The base of a motion platform is bolted together on site from square tubes and corner plates. This part sits inside a tube's end and gives the screws something to hold in.

- The tube is 80 mm square with a 5 mm wall and 3 mm inside corner radii. The part lies against the underside of its roof and is slid in from the open end.
- Distances run along the tube from the first row of roof holes. Four M10 screws pass the roof at 0 and 40 mm, 16 mm either side of the centreline, and reach 20 mm below it.
- Two M12 screws come through the corner plate and the roof at 86 and 118 mm, on the centreline, and reach 21 mm below it.
- With both legs of a corner at rated force, the joint carries 13 kN along the tube; the floor anchors take the peaks. The M12 screws are tightened to 70 kN each.
- Dry hall; 144 a year.

The tube's 5 mm wall is too thin to hold an M12 thread at 70 kN, so the threads go into a separate bar. I saw it from 60 × 25 mm flat bar in S235. The 25 mm thickness takes the full 21 mm of the M12 screws, 1.75 diameters, which suits mild steel, and has room for the 23.5 mm of the longer ones that I ask for below. The 60 mm width leaves 5 mm on each side in the 70 mm tube and keeps off its rounded corners.

The two M12 screws clamp plate and roof together. At a friction of 0.15 they hold 2 × 70 × 0.15 = 21 kN, against 13. The four M10 screws fix the bar to the tube beforehand, so that it can't slide away when the corner plate comes down.

To keep those 70 kN, the M12 screws need washers. The corner plate is S235 too, and bare M12 heads press it with about 780 MPa, where it bears about 490. They sink in until some 44 kN a screw is left, which holds 2 × 44 × 0.15 = 13 kN: no reserve. So I ask the corner plate's designer for a 300 HV washer under each M12 head, 24 mm across and 2.5 mm thick, which presses the plate with only about 230 MPa, and for screws 50 mm long instead of 45. They then reach 23.5 mm below the roof, still inside the bar.

All six threads go right through. The bar runs 22 mm past the first and last holes, which makes it 162 mm long. Sawing, drilling in a jig, tapping and blackening are all it needs.

The part in build123d (millimetres):

```python
"""Splice bar. X = 0 is its end, 22 mm before the first row of roof holes; Z = 0 is the middle of its thickness, and +Z faces the roof.
SPLICE_FROM and the x of the screws count from the middle of the tube's length."""

from math import radians, tan
from typing import NamedTuple
from build123d import *

SIDES = (-1, 1)
PITCH = {6: 1, 8: 1.25, 10: 1.5, 12: 1.75, 16: 2, 20: 2.5}
CORE = {6: 5, 8: 6.8, 10: 8.5, 12: 10.2, 16: 14, 20: 17.5}
DOWN = (0, 0, -1)
ON_BASE = (Align.CENTER, Align.CENTER, Align.MIN)


class Bore(NamedTuple):
    """A drilled hole. tap: its thread, or 0; sink: diameter and depth of its counterbore."""
    at: tuple
    along: tuple
    d: float
    depth: float
    through: bool = True
    tap: float = 0
    pitch: float = 0
    sink: tuple = (0, 0)
    reamed: bool = False


def thread(m, at, along, depth, through=False):
    return Bore(at, along, CORE[m], depth, through, m, PITCH[m])


def run_out(bore):
    """How far the tapping drill goes on under a blind thread."""
    return 3 * bore.pitch * (not bore.through)


def drill(bores):
    """Cuts the holes out of the part that is being built."""
    for bore in bores:
        with Locations(Plane(bore.at, z_dir=bore.along)):
            for d, depth in ((bore.tap, bore.depth), (bore.d, bore.depth + run_out(bore)), bore.sink):
                if d:
                    Cylinder(d / 2, depth, align=ON_BASE, mode=Mode.SUBTRACT)


class Section(NamedTuple):
    """Box section, or flat bar if it has no wall."""
    w: float
    h: float
    wall: float = 0
    r: float = 0


class Length(NamedTuple):
    """Stock along X from 0 to length. start, end: mitre and bevel of the cuts."""
    section: Section
    length: float
    start: tuple = (0, 0)
    end: tuple = (0, 0)


def sawn(stock):
    section, spare = stock.section, 3 * max(stock.section[:2])
    with BuildPart() as bar:
        with BuildSketch(Plane.YZ.offset(-spare)):
            if section.wall:
                RectangleRounded(section.w, section.h, section.r)
                RectangleRounded(section.w - 2 * section.wall, section.h - 2 * section.wall, section.r - section.wall, mode=Mode.SUBTRACT)
            else:
                Rectangle(section.w, section.h)
        extrude(amount=stock.length + 2 * spare)
        for x, (mitre, bevel), keep in ((0, stock.start, Keep.TOP), (stock.length, stock.end, Keep.BOTTOM)):
            split(bisect_by=Plane((x, 0, 0), z_dir=(1, -tan(radians(mitre)), -tan(radians(bevel)))), keep=keep)
    return bar.part


SPLICE_FROM, SPLICE_BAR = 1838, Length(Section(60, 25), 162)
SPLICE_SCREWS = [(x, 16 * s) for x in (1860, 1900) for s in SIDES]
CORNER_SCREWS = (1946, 1978)
SPLICE_HOLES = [thread(m, (x - SPLICE_FROM, y, SPLICE_BAR.section.h / 2), DOWN, SPLICE_BAR.section.h, True)
                for m, x, y in [(10, *p) for p in SPLICE_SCREWS] + [(12, x, 0) for x in CORNER_SCREWS]]
stock = SPLICE_BAR
bores = SPLICE_HOLES

blank = sawn(stock)
with BuildPart() as bar:
    add(blank)
    drill(bores)

result = bar.part
```
